At the inner end of a drone's folding arm, this part joins the arm tube to the hinge. On the arm's axis, z runs outwards from the hinge datum. The 4 mm hinge pin crosses 20 mm to the side at z 2, in a slot 20.1 mm wide that also takes a 0.5 mm washer on each side; the slot's floor is at z -4.3. The hinge body's 20.1 mm bore surrounds the arm up to z 20. A locking sleeve with a 27 x 2 mm thread engages from z 22 to 33, and must be able to run off outwards. The tube, 22 mm outside, starts at z 25 and must not turn. Leads pass through in a bush 14 mm across. The arm folds 54 degrees towards the pin, where a wall 4.7 mm from the pin's centre stops it. In flight 26 N lifts the rotor at z 215; folded, a hand may push 50 N there. 4,000 a year.

The folded push is the hard case. 50 N x 213 mm = 10.7 N m is held by a heel on the lug, at most 5.4 mm along the wall from the pin, so at least 2 kN acts on the pin. Over 4 x 18.6 mm of lug that is 26 MPa or more. The alloy is 7075, hard anodised against wear on thread and hinge.

The lug is 18.6 mm thick, which leaves room for the washers, and rounds the pin at 4.5 mm radius so it can turn above the slot's floor. The tail has the same 18.6 mm, thinner than the 20 mm shank, to clear the hinge body as it swings.

Beyond the thread the outside drops to 24.4 mm, under the sleeve's thread crests, so the sleeve slides off outwards. The tube is bonded in a 22.1 mm socket 20 mm deep, and a 2 mm pin at z 39 fixes its angle. The blank is sawn from a keyhole-shaped profile, which already has the lug's side reach, then turned and milled.

The part in build123d (millimetres):

```python
"""Arm ferrule."""

import math
from build123d import *

def polar(radius, count, start=0):
    turns = [math.radians(start + 360 * k / count) for k in range(count)]
    return [(radius * math.cos(a), radius * math.sin(a)) for a in turns]


CUT = Mode.SUBTRACT
ARM_SWEEP = 54
KNUCKLE_X = 20
KNUCKLE_Z = 2
KNUCKLE_STOP = 4.7
PIN_D = 4
LOCK_THREAD = 27
SHANK_D, FERRULE_TAIL, FERRULE_FLAT, FERRULE_THREAD = 20, -2.5, 9.3, (22, 33)
TAIL_D, LUG_FRONT = 2 * FERRULE_FLAT, 9  # the tail is thinner than the shank, to clear the root as it swings
TUBE_START = 25
TUBE_PIN_Z, TUBE_PIN_HOLE = 39, 2.05  # a pin here clocks the tube to the hinge
FERRULE_OUT = [(SHANK_D / 2, LUG_FRONT), (SHANK_D / 2, FERRULE_THREAD[0]), (12.2, FERRULE_THREAD[0]), (LOCK_THREAD / 2, 23.3),
               (LOCK_THREAD / 2, 31.7), (12.2, FERRULE_THREAD[1]), (12.2, 45)]
FERRULE_IN = [(7, FERRULE_TAIL), (7, TUBE_START), (11.05, TUBE_START), (11.05, 44.6), (11.45, 45)]
ON_PIN = Plane((KNUCKLE_X, 0, KNUCKLE_Z), x_dir=(1, 0, 0), z_dir=(0, -1, 0))


def facing(point, way):
    """A place whose z points out of the work."""
    return Plane(point, z_dir=way).location


def outline(points, plane=Plane.XY, radius=0):
    with BuildSketch(plane) as sketch:
        Polygon(*points, align=None)
        if radius:
            fillet(sketch.vertices(), radius)
    return sketch.sketch


def half(outer, inner=None):
    """The half section of a round piece; both lists of (radius, z) rise."""
    inner = inner or [(0, outer[0][1]), (0, outer[-1][1])]
    return outline([*outer, *reversed(inner)], Plane.XZ)


def rounds(d, z0, z1, at=((0, 0),), mode=Mode.ADD, d1=None):
    """Bosses or holes from z0 up to z1 at each place; d1 gives them draft."""
    stand = (Align.CENTER, Align.CENTER, Align.MIN)
    with Locations(*at), Locations((0, 0, z0)):
        if d1 is None:
            Cylinder(d / 2, z1 - z0, align=stand, mode=mode)
        else:
            Cone(d / 2, d1 / 2, z1 - z0, align=stand, mode=mode)


FERRULE_PIN = facing((0, -FERRULE_OUT[-1][0], TUBE_PIN_Z), (0, -1, 0))


def lug_plan():
    """The ferrule's lug about its pin; the heel lies on the knuckle's wall when the arm is folded."""
    r, top, turn = KNUCKLE_Z - FERRULE_TAIL, LUG_FRONT - KNUCKLE_Z, math.radians(ARM_SWEEP)
    heel = [((KNUCKLE_STOP - z * math.sin(turn)) / math.cos(turn), z) for z in (top - 2, top)]
    with BuildSketch() as lug:
        Circle(r)
        Polygon((-KNUCKLE_X, -r), (0, -r), *polar(r, 1, ARM_SWEEP - 10), *heel, (-KNUCKLE_X, top), align=None)
    return lug.sketch


with BuildPart() as ferrule:
    extrude(ON_PIN * lug_plan(), FERRULE_FLAT, both=True)
    rounds(TAIL_D, FERRULE_TAIL, LUG_FRONT)
    revolve(half(FERRULE_OUT), Axis.Z)
    revolve(half(FERRULE_IN), Axis.Z, mode=CUT)
    rounds(PIN_D, -SHANK_D, SHANK_D, [ON_PIN.location], CUT)
    rounds(TUBE_PIN_HOLE, -2, 0, [FERRULE_PIN], CUT)

result = ferrule.part
```
